Closes the base of a cart robot, under its scanning slot.

- Datum: centre of the base; x across, y lengthwise, front negative.
- It rests on two side walls, inner faces at x = ±250, and on two cross beams 50 wide at y = ±210.
- A skirt surrounds it: 506.2 x 776.2 inside, corner radius 48.
- Rack posts stand on it over the beams at (±45, ±210), M8 through. Lighter posts at (±160, ±210) and its own screws at (±200, ±210) are M5.
- Two lidars of 250 g hang below at (-175, -315) and (175, 315). Their 54 mm heads look out above, and each hanger has M4 screws 46 either side in x.
- Cable bushings for 32 mm holes at (0, -290) and (0, 350); an aerial with an M12 stud at (150, -300).
- Apart from posts, lidar heads and the cables that rise from the bushings, nothing on top may reach the scan, 21 above the walls' top edge. 50 a year.

The posts press straight through the lid into the beams, so the sheet carries little but the lidars. 2.28 mm 5052 is enough, laser-cut, folded and powder coated.

The outline is 505.2 x 775.2, which leaves 0.5 mm to the skirt all round. Between the beams the long edges would be floppy, so a flange 360 long is folded down on each side, 20 deep. It hangs 1 mm inside the wall, which also centres the lid as it goes on. The flanges end 5 mm short of the beams, and the edge is cut away beside each so that the fold is free.

The top stays flat, so nothing of the lid rises into the scan. Each lidar head has a 58 mm hole, 2 mm clear all round. The remaining holes are plain clearance holes, so no thread is cut in thin sheet.

CAD program (CadQuery, mm):

```python
"""Lid. Its two flanges hang inside the tub's walls and stiffen it between the cross members."""

import cadquery as cq

T_SKIN = 1.9
T_PANEL = 2.28
T_FRAME = 3.04
CLEAR = {3: 3.4, 4: 4.5, 5: 5.5, 6: 6.6, 8: 9.0}
SIDES = (-1, 1)
BASE_W, BASE_L, BASE_R = 510, 780, 50
WALL_X = BASE_W / 2 - T_SKIN  # outer face of the tub
INNER_X = WALL_X - T_FRAME
LID_GAP = 0.5
LID_SCREW_X = 200
LID_FLANGE = (360, 20)
POST_Y = 210
OUTER_POST_X = 160
HARNESS_Y = (-290, 350)
HARNESS_HOLE = 32
LIDAR_AT = (175, 315)
LIDAR_HEAD = 54
LIDAR_FEET = 92
AERIAL_AT = (150, -300)
AERIAL_STUD = 12
RACK_X = 45

HARNESS_HOLES = [(0, y) for y in HARNESS_Y]
LIDARS = [(s * LIDAR_AT[0], s * LIDAR_AT[1]) for s in SIDES]
HANGER_HOLES = [(u + s * LIDAR_FEET / 2, v) for u, v in LIDARS for s in SIDES]

inset, x, (length, depth) = T_SKIN + LID_GAP, INNER_X - 1, LID_FLANGE
notch_x = x - 3 * T_PANEL

panel = (
    cq.Workplane("XY")
    .box(BASE_W - 2 * inset, BASE_L - 2 * inset, T_PANEL, centered=(True, True, False))
    .edges("|Z")
    .fillet(BASE_R - inset)
    .faces(">Z")
    .workplane(origin=(0, 0, 0))
    .pushPoints([(s * (notch_x + BASE_W) / 2, 0) for s in SIDES])
    .rect(BASE_W - notch_x, length + 6)
    .cutThruAll()
)

# bent sheet with an inside radius of one thickness
inside = (
    cq.Workplane("XY", origin=(0, 0, -depth))
    .box(2 * (x - T_PANEL), length, depth, centered=(True, True, False))
    .edges("|Y and >Z")
    .fillet(T_PANEL)
)
flanges = (
    cq.Workplane("XY", origin=(0, 0, -depth))
    .box(2 * x, length, depth + T_PANEL, centered=(True, True, False))
    .edges("|Y and >Z")
    .fillet(2 * T_PANEL)
    .cut(inside)
)

result = (
    panel.union(flanges)
    .faces(">Z")
    .workplane(origin=(0, 0, 0))
    .pushPoints([AERIAL_AT])
    .hole(AERIAL_STUD + 0.5)
    .rarray(2 * RACK_X, 2 * POST_Y, 2, 2)
    .hole(CLEAR[8])
    .rarray(2 * LID_SCREW_X, 2 * POST_Y, 2, 2)
    .hole(CLEAR[5])
    .rarray(2 * OUTER_POST_X, 2 * POST_Y, 2, 2)
    .hole(CLEAR[5])
    .pushPoints(HARNESS_HOLES)
    .hole(HARNESS_HOLE)
    .pushPoints(LIDARS)
    .hole(LIDAR_HEAD + 4)
    .pushPoints(HANGER_HOLES)
    .hole(CLEAR[4])
)
```
